On a small robot car, a motor driver chip lies flat on its circuit board and gives off up to 5 W when the wheels are held. This part takes that heat from the board's underside to the metal deck below.
- The chip's body is 15.9 × 11, and copper-lined holes bring its heat through the board.
- The board's underside is 10 above the deck.
- A bought soft thermal pad, 2.5 thick and 3 W/mK, cut to this part's footprint, lies between this part and the deck. It should be squeezed by about a fifth.
- Soldered pins stick out under the board 10.7 to one side of the chip's centre and 13.1 to the other, along its length.
- 3,000 a year, and it must be cheap.

A plain block does this job. I saw 16 mm lengths from 15 × 8 flat bar in 6061, then tumble and anodise them; no machining follows.

The 8 mm height leaves 2 mm for the 2.5 pad, which is the squeeze it wants. The 16 × 15 footprint covers the chip's body and stays 2 mm clear of the nearest pin holes.

Fins would gain nothing, because the heat leaves by conduction. The block itself costs 0.008 / (170 × 0.00024) = 0.2 K/W, or 1 K at 5 W. The pad costs 0.002 / (3 × 0.00024) = 2.8 K/W, or 14 K. So a better metal would not help, and ordinary bar is enough. Thermal glue holds the block to the board, which saves screw holes under the chip.

The model, in OpenSCAD:

```openscad
// Heat sink.

$fn = 96;

SINK_L = 16;
SINK_W = 15;
SINK_H = 8;

// bonded under the board with thermal glue, it leads the bridge's heat into the lower deck
module sink() {
    translate([-SINK_L / 2, -SINK_W / 2, -SINK_H])
        cube([SINK_L, SINK_W, SINK_H]);
}

sink();
```
